Background: a palm-worn device has two small rack drives hanging under a frame, and this is the plate they hang from. Origin at the plate's centre on its top face, x toward the wrist.

Requirements:
- Hangs on four M5 bolts at (±37, ±55).
- Two racks at y = ±39 pass up and down through it. Each is 6.5 mm wide and reaches from x = -2.5 to its tooth tips at 6.1.
- A guide block for each rack sits underneath. Its collar, x = -4.4 to 3.4, 9.3 mm wide and 2 mm high, has to be located by the plate.
- The moving carriers come down to 0.2 mm above the top face beside the racks, between y = ±32 and ±46. Over the servo seats' nuts and screw ends, which stand up to 3.7 mm above that face, they stay 4.7 mm up.
- Two servo seats bolt on below with M2 screws at x = -11.3 and 28.7, y = ±20.45. Each pulls with up to 16 N along the rack.
- The plate is fitted from below, past fixed stud ends that reach in to x = 39.8 within y = ±18.5.
- Five a year.

I cut this from 3 mm acrylic sheet by laser. The guides' collars end 1 mm below the top, so nothing stands in the way of carriers that stop 0.2 mm above it. The frame fixes the top face, so guides and servo seats hang 1 mm lower together than under a 2 mm sheet. The seats' M2 screws end 2.7 mm above the top, still through their 2.2 mm nuts.

The outline is 87 x 123 mm, which leaves 6.5 mm from each bolt's centre to the edges. Each rack has a stepped window. The wide part, 9.6 mm, fits round the guide's collar with 0.15 mm a side and sets the guide's position. The narrower part, 7.3 mm wide, runs on to x = 6.6 and lets the teeth through.

A notch 48 mm wide and 7 mm deep in the wrist edge clears the stud ends by about 3 mm as the plate is raised.

Bending is worst at the servo seats: 16 N x 34.5 mm between bolt and seat, over about 113 mm³, gives 5 MPa. That is low for acrylic, so the sheet is strong enough without ribs. It is stiffness that sets the thickness. With 16 N on both seats, 2 mm acrylic (3000 MPa) would sag by about 3 mm and tip the rack guides by about 5°, while the racks have only some 1.7° of play and would rub hard. A 3 mm sheet is 3.4 times as stiff: the tilt is about 1.5°, only just within that play, and the sag is under 1 mm.

The part in FreeCAD (millimetres):

```python
"""Base plate. Drawn with z = 0 on its underside; the top face is at z = 3."""

import FreeCAD as App
import Part
from FreeCAD import Vector

M5_HOLE = 5.5
M2_HOLE = 2.4
GLUE_GAP = 0.15
SLIDE_GAP = 0.2
POST_X, POST_Y, PLATE_CORNER = 37, 55, 6.5
PLATE_L, PLATE_W = 2 * (POST_X + PLATE_CORNER), 2 * (POST_Y + PLATE_CORNER)
POSTS = [(x, y) for x in (-POST_X, POST_X) for y in (-POST_Y, POST_Y)]
BASE_T = 3  # for stiffness: 2 would tip the rack guides beyond the racks' play
BASE_NOTCH_W, BASE_NOTCH_DEEP = 48, 7  # room for the fixed stud ends
MODULE = 1.125
PINION_TEETH = 16
PITCH_R = MODULE * PINION_TEETH / 2
PINION_X = 14
RACK_Y = 39
RACK_W = 6.5
RACK_LINE = PINION_X - PITCH_R
RACK_TIP = RACK_LINE + MODULE
BLOCK_BACK = -5.5
BLOCK_FRONT = 3.4
BLOCK_W = 11.5
COLLAR_STEP = 1.1  # the guide's collar stands in the base plate
SERVO_L = 22.8
SERVO_UP = 6.8
SERVO_AXIS = 6.1
SERVO_MID = SERVO_AXIS - SERVO_L / 2
BOSS_H = 4
HORN_Z = SERVO_UP + BOSS_H + 0.5
EAR_Y = RACK_Y - RACK_W / 2 - HORN_Z
SEAT_BOLT_PITCH = 40
SEAT_BOLT_IN = 4
SEAT_BOLTS = [(PINION_X + SERVO_MID + end * SEAT_BOLT_PITCH / 2, side * (EAR_Y - SEAT_BOLT_IN)) for side in (-1, 1) for end in (-1, 1)]


def block(x, y, length, width):
    """A box as thick as the plate, from x onwards and centred on y."""
    return Part.makeBox(length, width, BASE_T, Vector(x, y - width / 2, 0))


def round_corners(box, radius):
    return box.makeFillet(radius, [e for e in box.Edges if e.BoundBox.ZLength > BASE_T / 2])


plate = round_corners(block(-PLATE_L / 2, 0, PLATE_L, PLATE_W), PLATE_CORNER)
notch = round_corners(block(PLATE_L / 2 - BASE_NOTCH_DEEP, 0, 2 * BASE_NOTCH_DEEP, BASE_NOTCH_W), 3)

cuts = [notch]
for x, y in POSTS:
    cuts.append(Part.makeCylinder(M5_HOLE / 2, BASE_T, Vector(x, y, 0)))
for side in (-1, 1):
    behind = BLOCK_BACK + COLLAR_STEP - GLUE_GAP
    collar = block(behind, side * RACK_Y, BLOCK_FRONT - BLOCK_BACK - COLLAR_STEP + 2 * GLUE_GAP, BLOCK_W - 2 * COLLAR_STEP + 2 * GLUE_GAP)  # locates the guide's collar all round
    teeth = block(behind, side * RACK_Y, RACK_TIP - BLOCK_BACK - COLLAR_STEP + 3 * SLIDE_GAP, RACK_W + 4 * SLIDE_GAP)  # passes the teeth
    cuts.append(collar.fuse(teeth).removeSplitter())
for x, y in SEAT_BOLTS:
    cuts.append(Part.makeCylinder(M2_HOLE / 2, BASE_T, Vector(x, y, 0)))  # for the servo seats

result = plate.cut(cuts).removeSplitter()
Part.show(result)
```
